Design the corner piece for the side frame of an underwater inspection vehicle. It joins a horizontal bar to an upright one.

- Take the frame's outer edges as datum lines, meeting at a right angle. Both bars are 40 mm wide and 12 mm thick, flush with those edges, and end 115 mm from where the lines meet.
- Behind each joint lies a plate with M4 threads. Two of them fall on this piece, 9 mm in from the joint and 11 and 29 mm from the outer edge.
- The worst bump is 1,900 N, diagonally inward on the corner.
- It must slide along concrete and past a tether without catching.
- One piece has to serve all four corners of both side frames.
- Fresh water; little or no weight in water; 96 a year.

A square corner would catch on concrete and tether, so the outer edge sweeps round at 70 mm radius. The inner edge follows at 30 mm, which keeps the 40 mm width all the way. A straight 45 mm leg on each side reaches the bars and gives the screws flat ground.

Polypropylene suits the wet knocks and floats slightly. The shape is flat, so a router cuts it from 12 mm sheet.

The diagonal 1,900 N splits into 1,340 N along each leg. The ends butt squarely on the bars, which makes 1,340 / (40 x 12) = 2.8 MPa there. The curve's middle lies 15 mm off that line of push, and the bending adds less than 10 MPa.

Each leg has two 4.5 mm holes. The outer edge is rounded to 2 mm on both faces, so the same piece fits either side of the vehicle.

CAD program (build123d, mm):

```python
"""Frame corner. The origin is the centre of both curves, on one face; the frame's outer edges are the lines x = 70 and y = 70."""

import math
from typing import NamedTuple
from build123d import *

Z = Vector(0, 0, 1)
SIDES = PORT, STARBOARD = -1, 1
CLEAR = {2.5: 2.9, 3: 3.4, 4: 4.5, 5: 5.5, 6: 6.6}
FRAME_L = 630
FRAME_H = 360
BAR_W, BAR_T, CORNER_R, CORNER_LEG, RIM_R = 40, 12, 70, 45, 2
RAIL_END, POST_END = FRAME_L / 2 - CORNER_R - CORNER_LEG, CORNER_R + CORNER_LEG
POST_Y, UPRIGHT_Y = (FRAME_L - BAR_W) / 2, 112
FORE_RAIL_Z, AFT_RAIL_Z = 230, 176
GROUP = 18  # side of each square of four screws


class Drilling(NamedTuple):
    """One hole. With a pitch it is tapped; a blind one ends in the drill's point."""
    at: Vector
    along: Vector
    d: float
    depth: float
    pitch: float = 0
    blind: bool = False
    reamed: bool = False
    sink: float = 0

    @property
    def drill_d(self):
        return round((self.d - self.pitch) * 20) / 20

    @property
    def drill_depth(self):
        return self.depth + 2 * self.pitch * self.blind


def plain(at, d, depth, along=-Z, **more):
    return Drilling(Vector(at), along, d, depth, **more)


def spot(origin, z=Z, x=None):
    """The place whose z and x point these ways."""
    return Location(Plane(origin, x_dir=x, z_dir=z))


def half_section(points):
    """The face to revolve about z, from (radius, z) points."""
    return Face(Wire.make_polygon([(r, 0, z) for r, z in points]))


def drill(holes):
    """Cuts the holes from the part that is being built."""
    tools = []
    for h in holes:
        r, core = h.d / 2, h.drill_d / 2
        mouth = [(h.sink / 2, 0), (r, h.sink / 2 - r)] if h.sink else [(r, 0)]
        runout = [(core, h.depth), (core, h.drill_depth)] if h.pitch and h.blind else []
        tip = h.drill_depth + h.blind * core / math.tan(math.radians(59))
        tools.append(spot(h.at, h.along) * Solid.revolve(half_section([(0, 0), *mouth, (r, h.depth), *runout, (0, tip)]), 360, Axis.Z))
    add(tools, mode=Mode.SUBTRACT)


BARS = {  # middle y, middle z, length, upright
    "Top rail": (0, FRAME_H - BAR_W / 2, 2 * RAIL_END, False),
    "Bottom rail": (0, BAR_W / 2, 2 * RAIL_END, False),
    "Bow post": (POST_Y, FRAME_H / 2, FRAME_H - 2 * POST_END, True),
    "Stern post": (-POST_Y, FRAME_H / 2, FRAME_H - 2 * POST_END, True),
    "Fore upright": (UPRIGHT_Y, FRAME_H / 2, FRAME_H - 2 * BAR_W, True),
    "Aft upright": (-UPRIGHT_Y, FRAME_H / 2, FRAME_H - 2 * BAR_W, True),
    "Fore rail": (0, FORE_RAIL_Z, 2 * UPRIGHT_Y - BAR_W, False),
    "Aft rail": (-(POST_Y + UPRIGHT_Y) / 2, AFT_RAIL_Z, POST_Y - UPRIGHT_Y - BAR_W, False),
}
RIM_SIDES = {"Top rail": 1, "Bottom rail": -1, "Bow post": -1, "Stern post": 1}  # the edge that lies on the frame's rounded rim


def on_rim(name, p):
    """Whether a point of a bar or corner lies on the frame's rim."""
    if name in BARS:
        return p.Y * RIM_SIDES.get(name, 0) > BAR_W / 2 - 0.01
    return math.hypot(max(p.X, 0), max(p.Y, 0)) > CORNER_R - 0.01


def round_rim(part, name):
    fillet([e for e in part.edges() if on_rim(name, e @ 0.5) and abs((e % 0.5).Z) < 0.5], RIM_R)


CORNER_HOLES = [plain((*(GROUP / 2 - CORNER_LEG, CORNER_R - BAR_W / 2 + s * GROUP / 2)[::leg], BAR_T), CLEAR[4], BAR_T) for leg in SIDES
                for s in SIDES]

with BuildPart() as part:
    with BuildSketch():
        with BuildLine():
            outer, inner = (FilletPolyline((-CORNER_LEG, r), (r, r), (r, -CORNER_LEG), radius=r) for r in (CORNER_R, CORNER_R - BAR_W))
            Line(outer @ 0, inner @ 0)
            Line(outer @ 1, inner @ 1)
        make_face()
    extrude(amount=BAR_T, dir=Z)
    round_rim(part, "Frame corner")
    drill(CORNER_HOLES)

result = part.part
```
